The habitat mock-up is an eight-sided drum with a narrower tapered collar at each end. A flat ring closes the step between them, made in two halves that meet on the upright centre line. You design the half; 16 a year.

Origin on the drum's axis, y up.

- Drum skin: 1,500 across flats outside, corners rounded to 100.
- Collar: 2 mm 5052 sheet, 1,280 across flats outside where it meets the ring.
- Eight flat stringers, 50 × 6, end behind the middle of each side and are welded to the ring.
- Stiffeners behind the top, bottom and upright sides have M5 threads 37 and 110 either side of the middle at 722 from the axis, and at 110 again at 658. Cleats on the slopes have them at 16 either side, at 730.
- People pass: leave at least 1,200 across.

Towing pulls the collar with 1 kN along the axis.

It is a flat shape with holes, so a laser cuts it in one go. I take 3 mm 5052-H32, the collar's own alloy, since the two are welded together.

Outside it follows the drum: 1,500 across flats with 100 mm corners. The opening is 1,240, which leaves a 20 mm ledge inside the collar's outer face for the weld and still clears the passage.

The pull must cross from the collar to the stringers. Shared by eight, that is 125 N each. Only the slopes have cleats, so I take the whole 110 mm from the collar to the ring's edge: 14 N m. Welding softens the sheet from a yield of about 190 MPa to about 65 beside the seams, so the stringer's 50 mm width alone would not do: it would see 183 MPa. But it needn't carry all the bending. The stringer is twice as thick as the sheet and keeps it from tilting, so the strip by its weld may yield a little, from 5 N m on. The other 9 N m then fall to the collar, where the pull has spread at 45° to 270 mm: 22 MPa in the ring and 49 MPa in the collar's 2 mm, both under 65.

As a half, the blank is 750 by 1,500; a whole ring would fill a 1,500 mm sheet to the very edge. Each half stops 0.5 mm short of the centre line. Sixteen 5.5 mm holes take the M5 screws, and hands will meet its long edges, so they are broken.

The part in build123d (millimetres):

```python
"""Ring half."""

from math import radians, tan
from build123d import *

CLEAR = {3: 3.4, 4: 4.5, 5: 5.5, 6: 6.6, 8: 9, 10: 11, 12: 13.5, 16: 17.5}
EDGE_BREAK = 0.2  # all cut edges of metal are broken so by hand; it is drawn on the long ones of sheets and rims that a hand meets
MODULE_AF = 1500
MODULE_CORNER = 100
RING_T = 3
RING_BORE = 1240
SPLICE_SCREWS = [(side * across, up) for side in (-1, 1) for across, up in ((37, 722), (110, 722), (110, 658))]
CLEAT_SCREWS = [(-16, 730), (16, 730)]
DOWN = (Align.CENTER, Align.CENTER, Align.MAX)


def spots(points, z, down=False):
    return [Pos(x, y, z) * Rot(180 * down, 0, 0) for x, y in points]


def outline(*corners, plane=Plane.XY):
    """A face through corners (x, y), or (x, y, radius) where they are rounded."""
    area = sum(a[0] * b[1] - a[1] * b[0] for a, b in zip(corners, corners[1:] + corners[:1]))
    with BuildSketch(plane) as sketch:
        Polygon(*[corner[:2] for corner in corners][::1 if area > 0 else -1], align=None)
        for x, y, radius in (corner for corner in corners if len(corner) == 3):
            fillet(sketch.vertices().sort_by_distance((x, y, 0))[0], radius)
    return sketch.sketch


def octagon(across, radius=0, z=0):
    half, side = across / 2, across / 2 * tan(radians(22.5))
    corners = [(half, side), (side, half), (-side, half), (-half, side), (-half, -side), (-side, -half), (side, -half), (half, -side)]
    return outline(*[(*corner, radius)[:2 + bool(radius)] for corner in corners], plane=Plane.XY.offset(z))


def drill(places, diameter, depth):
    with Locations(*places):
        Cylinder(diameter / 2, depth, align=DOWN, mode=Mode.SUBTRACT)


def break_edges(edges, size):
    """With a size of 0 the piece is as it leaves the machine."""
    if size:
        chamfer(edges, size)


def ring_screws(face):
    """On one of the ring's eight sides, counted from +y."""
    return [Rot(0, 0, 45 * face) * place for place in spots(CLEAT_SCREWS if face % 2 else SPLICE_SCREWS, RING_T)]


edge_break = EDGE_BREAK

with BuildPart() as part:
    extrude(octagon(MODULE_AF, MODULE_CORNER), RING_T)
    extrude(octagon(RING_BORE, MODULE_CORNER), RING_T, mode=Mode.SUBTRACT)
    split(bisect_by=Plane.YZ.offset(0.5))
    break_edges(part.edges().filter_by(Plane.XY), edge_break)
    drill([place for face in range(8) for place in ring_screws(face) if place.position.X > 0], CLEAR[5], RING_T)

result = part.part
```
